A post hangs from a deck and carries a wafer lift on two leaf springs. Sizes are (back from the post's front edge, across from its centre), with depths below the deck's land.

- Deck: M4 threads at (19, -9), (19, 7), (30, -17), (30, -1); 4 mm dowel holes at (18, -17), (18, 14). Walls stand 40 mm back and obliquely from (22, 22) to (40, 4).
- Leaves: 44 mm wide, on faces at depths 10 and 112 mm, clamped over the first 12 mm. Their holes are 6 mm back: M3 at 0 and ±10, 3 mm dowels at ±17. Clamp and screw heads stand 6.3 mm high.
- Stop bracket: its end, at depths 65 to 81 mm, reaches 1.5 mm behind the front edge and must sit square. M4 threads at 69 and 77 mm.

The 20 N carriage hangs 140 mm in front and rests on the bracket 43 mm in front. In the crate 20 g makes that 400 N. 60 a year.

Both leaves must stay parallel, or the spindle tilts as it moves. One piece of 6061-T6 therefore carries both lands, 102 mm apart, milled from bar.

The upright is 44 x 14 mm. In the crate the lower leaf pushes with 400 x 97 / 102 = 380 N. Just under the foot that gives 380 x 88 + 400 x 50 = 53,000 N mm, or 37 MPa on 44 x 14² / 6 = 1437 mm³. 6061-T6 yields at about 275.

The foot is 24 mm thick and stands behind the upright, 10 mm above its top. The upper leaf's clamp and screw heads fit in that step with 3.7 mm to spare. One corner of the foot is cut at 45°, as it would run into the oblique wall.

Two dowels place the foot and four M4 screws hold it. A groove 1.5 mm deep squares the stop bracket, with 0.08 mm at each flank so that the bracket always seats on its floor. Its two screws pass through from behind.

CAD program (CadQuery, mm):

```python
"""Flexure post. X runs back from the spindle's axis, which is 140 in front of the post's front edge.
Z points down, and the deck's land is at -62."""

import cadquery as cq

PITCH = {2.5: 0.45, 3: 0.5, 4: 0.7, 5: 0.8, 6: 1}
CLEAR = {2.5: 2.9, 3: 3.4, 4: 4.5, 5: 5.5}
DOWEL_GRIP = 0.02
DECK_PAD = -62
UPPER_FLEXURE = -52
LOWER_FLEXURE = 50
CLAMP_WIDE = 12
POST_HALF = 22
POST_FRONT = 140
POST_BACK = 154
POST_HEEL = 153
POST_TOE = 175
POST_FOOT = DECK_PAD + 24
POST_CORNER = [(POST_TOE, 4), (157, POST_HALF)]  # cut off along the deck's oblique wall
POST_PROFILE = [(POST_FRONT, UPPER_FLEXURE), (POST_HEEL, UPPER_FLEXURE), (POST_HEEL, DECK_PAD), (POST_TOE, DECK_PAD), (POST_TOE, POST_FOOT), (POST_BACK, POST_FOOT),
                (POST_BACK, LOWER_FLEXURE), (POST_FRONT, LOWER_FLEXURE)]
BAR_THREAD = 8
BRACKET_SEAT = POST_FRONT + 1.5  # the floor of the groove that squares the stop bracket
BRACKET_PLAY = 0.08  # at each flank of that groove, so that the bracket always seats on its floor
FIXED_SCREWS = [(POST_FRONT + CLAMP_WIDE / 2, y) for y in (-10, 0, 10)]
FIXED_DOWELS = [(POST_FRONT + CLAMP_WIDE / 2, y) for y in (-17, 17)]
LEAF_DOWEL_D = 3
LEAF_DOWEL_DEEP = 7  # its hole
POST_SCREWS = [(159, -9), (159, 7), (170, -17), (170, -1)]
POST_DOWELS = [(158, -17), (158, 14)]
POST_DOWEL_D = 4
POST_DOWEL_DEEP = 9  # its hole
BRACKET_SCREWS = (7, 15)
LOWER_JAW = 3
BRACKET_ROOT = 19


def drill(d, depth):
    """A drilled hole with its conical end, from the origin along +Z."""
    return (
        cq.Workplane("XZ")
        .polyline([(0, 0), (d / 2, 0), (d / 2, depth), (0, depth + 0.3 * d)])
        .close()
        .revolve(360, (0, 0, 0), (0, 1, 0))
    )


def tap(d, depth):
    """A blind thread, with the tap drill's hole three pitches deeper."""
    thread = cq.Workplane("XY").circle(d / 2).extrude(depth)
    return drill(d - PITCH[d], depth + 3 * PITCH[d]).union(thread)


def cut_at(body, tool, points, z):
    """Cuts the tool from the body at each (x, y), starting at height z."""
    for x, y in points:
        body = body.cut(tool.translate((x, y, z)))
    return body


post = cq.Workplane("XZ").polyline(POST_PROFILE).close().extrude(POST_HALF, both=True)

corner = (
    cq.Workplane("XY", origin=(0, 0, DECK_PAD))
    .polyline([*POST_CORNER, (POST_TOE, POST_HALF)])
    .close()
    .extrude(POST_FOOT - DECK_PAD)
)
groove = cq.Workplane("XY", origin=(POST_FRONT, -POST_HALF, LOWER_JAW - BRACKET_PLAY)).box(
    BRACKET_SEAT - POST_FRONT,
    2 * POST_HALF,
    BRACKET_ROOT - LOWER_JAW + 2 * BRACKET_PLAY,
    centered=False,
)
post = post.cut(corner).cut(groove)

# Threads and dowel holes in the lands of both flexures.
screw_hole = tap(3, BAR_THREAD)
dowel_hole = drill(LEAF_DOWEL_D - DOWEL_GRIP, LEAF_DOWEL_DEEP)
post = cut_at(post, screw_hole, FIXED_SCREWS, UPPER_FLEXURE)
post = cut_at(post, dowel_hole, FIXED_DOWELS, UPPER_FLEXURE)
post = cut_at(post, screw_hole.mirror("XY"), FIXED_SCREWS, LOWER_FLEXURE)
post = cut_at(post, dowel_hole.mirror("XY"), FIXED_DOWELS, LOWER_FLEXURE)

post = post.cut(
    cq.Workplane("XY", origin=(0, 0, DECK_PAD))
    .pushPoints(POST_SCREWS)
    .circle(CLEAR[4] / 2)
    .extrude(POST_FOOT - DECK_PAD)
)
post = cut_at(post, drill(POST_DOWEL_D - DOWEL_GRIP, POST_DOWEL_DEEP), POST_DOWELS, DECK_PAD)
post = post.cut(
    cq.Workplane("YZ", origin=(POST_FRONT, 0, 0))
    .pushPoints([(0, z) for z in BRACKET_SCREWS])
    .circle(CLEAR[4] / 2)
    .extrude(POST_BACK - POST_FRONT)
)

result = post
```
